- End plate of a cantilever arm; three arms carry a removable side rack for spare trays.
- Datum: the arm's axis, where it meets the frame.
- Arm: 40 mm square tube, welded square to the plate.
- Frame pad: flat, 100 wide, from 45 below the axis to 24 above, with M8 threads 35 either side of the axis and level with it.
- Worst load on one arm: 450 N down, 250 mm out from the pad.
- The rack comes off for transport or service, with a spanner from outside.
- Outdoors. 120 a year.

The load tips the arm downward, so the plate pivots on its lower edge and the bolts pull. The moment is 450 x 0.25 = 113 N m. I run the plate down to the pad's lower edge, 45 mm below the bolts, so each bolt pulls 113 / 0.045 / 2 = 1.25 kN. That is easy for M8.

Upward it needs little, and stops at 26 mm. The width is the pad's 100 mm.

The plate bends most below the tube, over 25 mm. At 8 mm thick it sees 2,500 x 25 / (100 x 8² / 6) = 59 MPa, and it stays flat when the arm is welded on. The 9 mm holes, 35 out, leave room for a spanner beside the tube.

It is S235, laser cut with 5 mm corners, and coated with the rack.

CAD program (FreeCAD, mm):

```python
"""Rack flange."""

import FreeCAD as App
import Part
from FreeCAD import Vector

SIDES = (-1, 1)
CLEAR = {3: 3.4, 4: 4.5, 5: 5.5, 6: 6.6, 8: 9, 10: 11}  # clearance holes, ISO 273
RACK_BOLT = 35
RACK_FLANGE = 8

flange = Part.makeBox(100, 71, RACK_FLANGE, Vector(-50, -45, 0))
corners = [e for e in flange.Edges if abs(e.CenterOfMass.z - RACK_FLANGE / 2) < 1e-6]
flange = flange.makeFillet(5, corners)

for s in SIDES:
    hole = Part.makeCylinder(CLEAR[8] / 2, RACK_FLANGE + 2, Vector(s * RACK_BOLT, 0, -1))
    flange = flange.cut(hole)

result = flange
Part.show(result)
```
